When a positioner's table swings back to level, something on its gear sector must trip a roller-lever limit switch. That trip piece is wanted, 60 a year.

Datum: an M10 threaded hole in the sector's flat face, 420 mm from the tilt axis.

- The switch roller is 19 mm in diameter and 8 mm wide. Its centre runs 42.6 mm outboard of the hole, and it occupies 7.6 to 15.6 mm above the face.
- At the trip point the roller's centre is 50.5 mm from the hole, measured along the direction of swing.
- The trip point must adjust by at least 15 mm either way along the swing.
- A fixed guard passes 52 mm outboard of the hole.
- As the sector swings, the piece passes under the roller and arm of a second limit switch, 26.7 mm above the face. It must not touch them.
- The force is only that of the switch lever. Grease and spatter are present.

The roller runs above the sector's face, so the piece needs a foot on the face and a wall that stands up into the roller's path. One bend in 4.76 mm S235 gives both. Laser cutting and a brake suit 60 a year, and the plate is far stiffer than a switch lever needs.

The wall rises to 22 mm, 6 mm past the roller's upper side and 4.7 mm short of the second switch's roller. Its middle lies 42.6 mm outboard, in line with the roller's centre, and its outer face at 45 mm stays clear of the guard. The piece is 82 mm wide along the swing, so its end edge is 41 mm from the hole. Add the roller's 9.5 mm radius, and it touches at the required 50.5 mm.

For adjustment the foot has a slot 54 by 11 mm along the swing. An M10 screw can sit 21.5 mm either side of its middle, about 2.7° of tilt at the roller, 463 mm from the tilt axis.

CAD program (build123d, mm):

```python
"""Level dog."""

from build123d import *

DOG_T = 4.76
DOG_L = 88
DOG_REACH = 45
DOG_W = 82
DOG_SLOT = (54, 11)
DOG_SHALLOW = 22
DOG_BEND_R = 5


def bent_section(plane, middle_line, thickness, radius):
    """Section of a folded plate, from the corners of its middle line."""
    with BuildSketch(plane) as section:
        with BuildLine():
            FilletPolyline(*middle_line, radius=radius + thickness / 2)
        trace(line_width=thickness)
    return section.sketch


depth = DOG_SHALLOW

flange = DOG_REACH - DOG_T / 2
with BuildPart() as dog:
    extrude(bent_section(Plane.XZ, [(DOG_REACH - DOG_L, DOG_T / 2), (flange, DOG_T / 2), (flange, depth)], DOG_T, DOG_BEND_R), DOG_W / 2, both=True)
    with BuildSketch():
        SlotOverall(*DOG_SLOT, rotation=90)
    extrude(amount=DOG_T, mode=Mode.SUBTRACT)

result = dog.part
```
